Please design the lid for the carrying case of a mains test instrument, 2,000 a year. It keeps rain out when shut, and must survive 0.5 m falls at −10 to 40 °C: 2.0 kg × 9.81 × 0.5 m = 9.8 J.

Datum: middle of the base's opening, where the rims meet; x along the hinge, y to the rear, z up.

- Base: opening 211 × 147 mm, corners R6, rim 10.5 mm wide. A tongue 2.4 mm wide and 3 mm high runs 4.5 mm outside the opening and presses a 4 mm sponge cord, which needs 25 to 40% squeeze.
- Hinge: 4 mm pins at y = 90, z = 0. Gaps between the base's knuckles: x = ±(59 to 69) and ±(77 to 87).
- Open stop at 100°: bars on the base, level with the axis, 6 to 10.5 mm behind it.
- Latches: 17.4 mm wide, at x = ±75.25, on 3 × 24 mm pins at y = −89.5, z = 13.
- Padlock holes, 4.5 mm: x = ±94.5, y = −87.5.
- Knobs reach z = 15.

The seal sets the rim. A channel 5.7 mm deep takes the 3 mm tongue and leaves 2.7 mm for the 4 mm cord, a squeeze of 1.3/4 = 32%. The rims then meet, so harder latching cannot crush the cord. At 3.4 mm wide, the channel grips the cord without glue. It also cores a rim that would otherwise be a lump 10.5 mm wide and 9.5 mm high.

The inside is 21 mm high, 6 mm clear of the knobs. Four knuckles, 9.4 mm wide, leave 0.3 mm at each side in the base's gaps and turn on the pins with 4.3 mm bores. Heels on them land on the base's bars at 100°, so the lid rests past upright.

Pairs of guards, at least 18.1 mm apart, carry each latch pin at both ends.

It is injection moulded in flame-retardant PP, with 3.5 mm walls and 1.5° draft. The latch holes run across the draw and are drilled in a jig, which saves slides. A fall at −10 °C is the hardest case for PP and must be tested.

CAD program (CadQuery, mm):

```python
"""Lid."""

from math import cos, radians, sin, tan
import cadquery as cq

ROOM_L, ROOM_W, ROOM_R = 211, 147, 6
WALL, DRAFT, EDGE_R = 3.5, 1.5, 7
RIB_H = 1.5
LID_H = 24.5
RIM_W = 10.5
LID_RIM_H = 9.5
SEAL_AT = 4.5
CHANNEL_W = 3.4
CHANNEL_H = 5.7
FRONT_Y = -94
RIB_X, GUARD_X, GUARD_T = (64.5, 92), (64.5, 86), 3.4
PADLOCK = (94.5, -87.5)
HINGE_Y, KNUCKLE_R, LID_OPEN = 90, 5.5, 100
BASE_KNUCKLES = [(47.5, 59), (69, 77), (87, 98.5)]
LID_KNUCKLES = [(a[1] + 0.3, b[0] - 0.3) for a, b in zip(BASE_KNUCKLES, BASE_KNUCKLES[1:])]
LATCH_Y = -89.5
LATCH_Z = 13
HINGE_PIN = (4, 50, 15, 25)
LATCH_PIN = (3, 24, 9.2, 12)
PIN_PLAY = 0.3
SIDES = (-1, 1)


def rounded(length, width, r):
    return cq.Workplane().placeSketch(cq.Sketch().rect(length, width).vertices().fillet(r))


def rim_outline(out):
    return rounded(ROOM_L + 2 * out, ROOM_W + 2 * out, ROOM_R + out)


def mirrored(xs, *rest):
    return [(s * x, *rest) for x in xs for s in SIDES]


def placed(part, points):
    return cq.Workplane().pushPoints(points).eachpoint(lambda loc: part.val().moved(loc))


def pin_hole(d, length):
    return cq.Workplane("YZ", origin=(-length / 2, 0, 0)).circle(d / 2).extrude(length)


def tub(out, depth, edge):
    return rim_outline(out).extrude(depth, taper=DRAFT).faces(">Z").edges().fillet(edge)


def case_half(depth, rim_h, guard_h):
    """What base and lid share, standing on the rim: shell, rim, ribs, latch guards and padlock ears."""
    span = ROOM_W + 2 * WALL + 4
    rib = (
        cq.Workplane()
        .rect(4.4, span)
        .workplane(offset=depth + RIB_H)
        .rect(2.8, span - 2 * depth * tan(radians(DRAFT)))
        .loft()
        .faces(">Z")
        .edges("|X")
        .fillet(EDGE_R + RIB_H)
    )
    guard = rounded(GUARD_T, 20, 1).extrude(guard_h, taper=0.6)
    ear_outline = (
        cq.Sketch()
        .polygon([
            (GUARD_X[1], -80),
            (GUARD_X[1], FRONT_Y + 0.5),
            (100, FRONT_Y + 0.5),
            (114.5, -73),
            (106, -73),
            (GUARD_X[1], -80),
        ])
        .vertices("<Y exc <X")
        .fillet(6)
    )
    ears = cq.Workplane().placeSketch(ear_outline).extrude(4, taper=2).mirror("YZ", union=True)
    padlock_hole = cq.Workplane(obj=cq.Solid.makeCone(2.25, 2.4, 4))
    sprue_pad = cq.Workplane(obj=cq.Solid.makeCone(4, 3.5, RIB_H, cq.Vector(0, 0, depth)))
    return (
        tub(WALL, depth, EDGE_R)
        .union(rim_outline(RIM_W).extrude(rim_h, taper=1))
        .union(placed(rib, mirrored(RIB_X, 0)))
        .union(placed(guard, mirrored(GUARD_X, FRONT_Y + 10)))
        .union(ears)
        .cut(placed(padlock_hole, mirrored(PADLOCK[:1], PADLOCK[1])))
        .union(sprue_pad)
        .cut(tub(0, depth - WALL, EDGE_R - WALL))
    )


def knuckles(spans, *web):
    """Hinge knuckles on the x axis, each with that web."""
    row = (
        cq.Workplane("YZ", origin=(-ROOM_L / 2, 0, 0))
        .circle(KNUCKLE_R)
        .extrude(ROOM_L)
        .polyline(web)
        .close()
        .extrude(ROOM_L)
    )
    blocks = cq.Workplane()
    for x0, x1 in spans:
        blocks = blocks.pushPoints(mirrored([(x0 + x1) / 2], 0)).rect(x1 - x0, 40)
    blocks = blocks.extrude(14, taper=1).mirror("XY", union=True)
    return row.intersect(blocks)


drilled = True

lid = case_half(LID_H, LID_RIM_H, 18)

# gasket channel
channel = (
    rim_outline(SEAL_AT + CHANNEL_W / 2)
    .extrude(CHANNEL_H, taper=1.5)
    .cut(rim_outline(SEAL_AT - CHANNEL_W / 2).extrude(CHANNEL_H, taper=-1.5))
)
lid = lid.cut(channel)

heel = (11 * cos(radians(LID_OPEN)), 11 * sin(radians(LID_OPEN)))
hinge = knuckles(LID_KNUCKLES, (0, 0), (0, 4.5), (-7, 4.5), (-7, 0))
stop_heels = knuckles(
    [(x0 + 2.5, x1 - 2.5) for x0, x1 in LID_KNUCKLES],
    (0, 0), heel, (-15, heel[1] + 1), (-15, 8), (-7, 8), (-7, 0),
)
lid = (
    lid.union(hinge.translate((0, HINGE_Y, 0)))
    .union(stop_heels.translate((0, HINGE_Y, 0)))
    .cut(pin_hole(HINGE_PIN[0] + PIN_PLAY, ROOM_L).translate((0, HINGE_Y, 0)))
)

# windows in the knuckles, which bare the pin
window_h = KNUCKLE_R + 1
window_w = 5 + 2 * window_h * tan(radians(3))
window = cq.Workplane().rect(5, 5).workplane(offset=-window_h).rect(window_w, window_w).loft()
lid = lid.cut(placed(window, mirrored([x0 + 2 for x0, _ in LID_KNUCKLES], HINGE_Y)))

if drilled:
    lid = lid.cut(placed(pin_hole(LATCH_PIN[0], GUARD_T + 1), mirrored(GUARD_X, LATCH_Y, LATCH_Z)))

result = lid
```
